Wire must not touch the iron of a nine-tooth motor stator. This part covers the stack's front end and lines the front half of its slots; a separate part does the rear half. We need 100,000 a year.

Take the shaft's axis and the stack's end face as datums. The stack is 17.5 mm high with a 20 mm bore, in which the rotor turns. Its teeth are 2 mm wide. Each slot reaches from 10.7 mm out to a flat back at 16.8 mm from the axis, measured along the tooth, and opens inward by 1.8 mm. Its corners are rounded by 0.3 mm.

In front of the stack the motor's body leaves a round room 35.4 mm across and 3 mm deep. Each tooth gets 52 turns of 0.355 mm wire, laid by a needle under tension. The winding works at 18 V and may reach 110 °C.

At 110 °C and under the wire's tension the part must stay stiff, so it is moulded in PA6-GF30. 18 V asks little of the wall.

The liners reach 8.75 mm into the slots, to the middle of the stack, and are 0.85 mm thick from end to end. Inside and outside lean by the same 0.6 degrees, so the part leaves a straight-pull mould without thinning. Their flat sides have 0.03 mm of play. With sharp outer corners the part wouldn't slide in: four in each slot, beside the teeth, would overlap the iron's rounded ones by 0.08 mm. So the liners' outer corners are rounded by 0.3 mm too, which leaves 0.04 mm of play at those four.

On the end face lies a 0.8 mm plate, which lifts the wire off the iron's edges. An outer wall and nine inner cheeks, both 2.6 mm high, keep the end turns from slipping outward or into the rotor.

The outside is 35.2 mm across, nearly all that the room allows. A gate's stub would foul the body there, so a flat 0.6 mm deep sinks it. The coils hold the part down.

The part in CadQuery (millimetres):

```python
"""Insulator. Lies on the stack's end at z = 0 and lines its half of every slot. The rear one carries the terminals and the board."""

from math import atan2, cos, degrees, hypot, radians, sin, tan
import cadquery as cq

SLOTS = 9
STATOR_BORE_R = 10
SHEET = 0.5
SHEETS = 35
TOOTH_W = 2
TIP_U = 10.7
YOKE_U = 16.8
SLOT_MOUTH = 1.8
SLOT_CORNER = 0.3  # rounds the iron's corners, and the liners' to suit
STACK = SHEET * SHEETS
LINER_WALL, LINER_PLAY, LINER_DRAFT, LINER_DEPTH = 0.85, 0.03, 0.6, STACK / 2  # the two insulators meet in the middle of the slots
LINER = LINER_PLAY + LINER_WALL + LINER_DEPTH * tan(radians(LINER_DRAFT))
END_PLATE, FORMER_R, FORMER_H, CHEEK_T = 0.8, 17.6, 2.6, 0.9
GATE_FLAT = 0.6  # sinks the front insulator's gate, so that its stub clears the motor's body


def lean(height, angle):
    return abs(height) * tan(radians(angle))


def polar(r, angle):
    return r * cos(radians(angle)), r * sin(radians(angle))


def turned_by(point, angle):
    return polar(hypot(*point), degrees(atan2(point[1], point[0])) + angle)


def slot_points(inset=0, mouth=SLOT_MOUTH):
    """One stator slot, between the teeth at 0 and 40 degrees, from its mouth round to its mouth."""
    half = 180 / SLOTS
    edge = lambda u: u * tan(radians(half)) - mouth / 2 / cos(radians(half))
    inner, tip, flank, back = STATOR_BORE_R - 1.5, TIP_U + inset, TOOTH_W / 2 + inset, YOKE_U - inset
    side = [(inner, edge(inner)), (tip, edge(tip)), (tip, flank), (back, flank)]
    return [*side, (back, back * tan(radians(half))), *[turned_by((u, -v), 2 * half) for u, v in reversed(side)]]


ROOM_POINTS = slot_points(LINER_PLAY + LINER_WALL, SLOT_MOUTH + 2 * lean(LINER_DEPTH, LINER_DRAFT))


def slot_liner():
    """A solid plug for one slot, narrowing from the stack's end at z = 0 to its middle."""
    points = slot_points(LINER_PLAY)
    outline = cq.Wire.makePolygon([cq.Vector(x, y, 0) for x, y in points[1:-1]], close=True)
    corners = [
        v for v in outline.Vertices() if min(hypot(v.X - x, v.Y - y) for x, y in points[2:-2]) < 1e-4
    ]  # all but the mouth's
    top = outline.fillet(SLOT_CORNER, corners)
    bottom = top.offset2D(-lean(LINER_DEPTH, LINER_DRAFT), "intersection")[0]
    return cq.Workplane(obj=cq.Solid.makeLoft([top, bottom.translate(cq.Vector(0, 0, -LINER_DEPTH))], True))


def winding_room():
    """What the liner leaves of a slot, from the stack's end at z = 0 to its middle."""
    return (
        cq.Workplane("XY")
        .polyline(ROOM_POINTS).close()
        .workplane(offset=-LINER_DEPTH)
        .polyline(slot_points(LINER)).close()
        .loft(ruled=True, combine=False)
    )


def around(body):
    """The body repeated at every slot."""
    return [body.rotate((0, 0, 0), (0, 0, 1), 360 / SLOTS * k) for k in range(SLOTS)]


plate = cq.Workplane("XY").circle(FORMER_R).circle(STATOR_BORE_R + 0.15).extrude(END_PLATE)

rim_corner_r = (YOKE_U - LINER_PLAY - LINER_WALL) / cos(radians(180 / SLOTS))
rim = (
    cq.Workplane("XY")
    .circle(FORMER_R)
    .polyline([polar(rim_corner_r, 360 / SLOTS * (k + 0.5)) for k in range(SLOTS)]).close()
    .extrude(FORMER_H)
)

cheeks = (
    cq.Workplane("XY")
    .polarArray(TIP_U + LINER_PLAY + LINER_WALL - CHEEK_T / 2, 0, 360, SLOTS)
    .rect(CHEEK_T, 2 * slot_points()[1][1])
    .extrude(FORMER_H)
)

former = plate.union(rim).union(cheeks)
for liner in around(slot_liner()):
    former = former.union(liner)
for room in around(winding_room()):
    former = former.cut(room)
for opening in around(cq.Workplane("XY").polyline(ROOM_POINTS).close().extrude(FORMER_H)):
    former = former.cut(opening)

gate = cq.Workplane("YZ", origin=(FORMER_R - GATE_FLAT, 0, 0)).rect(3 * FORMER_R, 3 * FORMER_R).extrude(2)

result = former.cut(gate)
```
